Needed 120 times a year, this gear passes a robot's track motor on to the axle beside it, greased and dry inside a sealed hull. It sits on a 12 mm shaft that ends 28 mm from the motor's face and has a 4 mm key from 11 to 27 mm, and it meshes with a spur gear of module 1.5 with 53 teeth, 8 mm wide, that starts 10 mm from the same face on an axis 76.5 mm away. The motor's bracket ends at 8 mm and the hull's wall stands at 31 mm; the peak torque is 28 N m, in both directions.

Module and centre distance leave one tooth count: 2 × 76.5 / 1.5 − 53 = 49. At 28 N m the teeth carry 28 / 0.03675 = 760 N, which over 8 mm of width is about 155 MPa in bending. Hardened 42CrMo4 takes that with shocks and reversals.

The blank is turned and the teeth are hobbed. The bore is ground after hardening, because the heat moves it and the gear must run true on its shaft.

A 24 mm hub carries on to 18 mm of length, so the keyway uses the whole key and still clears the wall by 3 mm. An M4 set screw in the hub, at right angles to the key, stops the gear from creeping along the shaft. Five windows take weight out of the web. They leave spokes 5 mm wide and a rim more than 4 mm thick under the teeth.

CAD program (build123d, mm):

```python
"""Motor pinion. Its toothed end, z = 0, lies 10 mm from the motor's face, and z runs away from the motor."""

import math
from build123d import *

GRIND_STOCK = 0.22
GEAR_MODULE = 1.5
PINION_TEETH = 49
GEAR_WIDE = 8
PINION_KEYWAY = (4, 7.8)
X = Vector(1, 0, 0)
Y = Vector(0, 1, 0)
Z = Vector(0, 0, 1)
ADD, CUT = Mode.ADD, Mode.SUBTRACT
SIDES = (1, -1)


def polar(r, angle):
    return r * math.cos(math.radians(angle)), r * math.sin(math.radians(angle))


def outline(*corners):
    """A face through corners (x, y), or (x, y, radius) where they are rounded."""
    face = Face(Wire.make_polygon([(*c[:2], 0) for c in corners]))
    for x, y, r in (c for c in corners if len(c) == 3 and c[2]):
        face = face.fillet_2d(r, [face.vertices().sort_by_distance((x, y, 0))[0]])
    return face if face.normal_at().Z > 0 else -face


def oblong(x0, x1, y0, y1, r=0):
    return outline((x0, y0, r), (x1, y0, r), (x1, y1, r), (x0, y1, r))


def corners_of(sketch):
    """The vertices at which a sketch's edges meet at an angle."""
    found = []
    for vertex in sketch.vertices():
        ways = [e.tangent_at(end) for e in sketch.edges() for end in (0, 1) if (e.position_at(end) - Vector(vertex)).length < 1e-4]
        if len(ways) == 2 and abs(ways[0].dot(ways[1])) < 0.999:
            found.append(vertex)
    return found


def prism(face, start, end, axis="z", mode=ADD):
    """Extrudes a face drawn in (x, y), in (x, z) for axis y, or in (y, z) for axis x."""
    plane, way = {"x": (Plane.YZ, X), "y": (Plane.XZ, Y), "z": (Plane.XY, Z)}[axis]
    extrude(Pos(way * start) * (plane * face), end - start, dir=way, mode=mode)


def block(x0, x1, y0, y1, z0, z1, r=0, mode=ADD):
    prism(oblong(x0, x1, y0, y1, r), z0, z1, mode=mode)


def half_section(corners):
    """Half of a round piece's section, through corners (diameter, z), or (diameter, z, chamfer)."""
    spots, points = [Vector(c[0] / 2, 0, c[1]) for c in corners], []
    for k, (corner, spot) in enumerate(zip(corners, spots)):
        if len(corner) == 3 and corner[2]:
            points += [spot + (near - spot).normalized() * corner[2] for near in (spots[k - 1], spots[(k + 1) % len(spots)])]
        elif not points or (spot - points[-1]).length > 1e-6:
            points.append(spot)
    return Face(Wire.make_polygon(points))


def turned(*corners, mode=ADD):
    revolve(half_section(corners), Axis.Z, mode=mode)


def rounds(points, way, corners, mode):
    """A round feature at each point, its z running along way."""
    tool = Solid.revolve(half_section(corners), 360, Axis.Z)
    add([Plane(Vector(p), z_dir=way) * tool for p in points], mode=mode)


def bores(points, way, d, depth, lead=0):
    rounds(points, way, [(0, 0), (d + 2 * lead, 0), (d, lead), (d, depth), (0, depth)], CUT)


def keyway(wide, floor, long):
    block(0, floor, -wide / 2, wide / 2, 0, long, mode=CUT)


def gear_face(module, teeth, backlash):
    """An involute wheel of 20 degrees, with a tooth on +x."""
    pitch_r = module * teeth / 2
    base, tip, root = pitch_r * math.cos(math.radians(20)), pitch_r + module, pitch_r - 1.25 * module
    involute = lambda r: math.tan(a := math.acos(min(base / r, 1))) - a
    half = lambda r: math.degrees((math.pi * module / 2 - backlash) / (2 * pitch_r) + involute(pitch_r) - involute(r))
    low, edges = max(base, root), []
    for k in range(teeth):
        at = lambda r, side, step=0: polar(r, 360 * (k + step) / teeth + side * half(r))
        for side in SIDES:
            edges.append(Edge.make_three_point_arc(at(low, side), at((low + tip) / 2, side), at(tip, side)))
            if low > root:
                edges.append(Edge.make_line(at(root, side), at(low, side)))
        edges += [Edge.make_line(at(tip, -1), at(tip, 1)), Edge.make_line(at(root, 1), at(root, -1, 1))]
    face = Face(Wire.combine(edges)[0])
    return face if face.normal_at().Z > 0 else -face


def motor_pinion_blank(stock=0):
    bore, tip = 12.02 - stock, GEAR_MODULE * (PINION_TEETH + 2) + 0.02
    return [(bore, 0, 0.5 + stock / 2), (tip, 0), (tip, GEAR_WIDE), (24, GEAR_WIDE), (24, 18), (bore, 18)]


def cut_gear_windows(hub_d, teeth):
    """Leaves five spokes, and a rim of 1.3 tooth heights."""
    with BuildSketch() as windows:
        Circle(GEAR_MODULE * (teeth / 2 - 4.2))
        Circle(hub_d / 2 + 0.5, mode=CUT)
        add([Rot(0, 0, 72 * k) * oblong(0, 50, -2.5, 2.5) for k in range(5)], mode=CUT)
        fillet(corners_of(windows.sketch_local), 3.5)
    prism(windows.sketch, 0, GEAR_WIDE, mode=CUT)


finished = True

with BuildPart() as pinion:
    turned(*motor_pinion_blank(0 if finished else GRIND_STOCK))
    cut_gear_windows(24, PINION_TEETH)
    bores([(0, 12, 14)], -Y, 4, 8)
    if finished:
        prism(gear_face(GEAR_MODULE, PINION_TEETH, 0.1), -1, 20, mode=Mode.INTERSECT)
        keyway(*PINION_KEYWAY, 18)

result = pinion.part
```
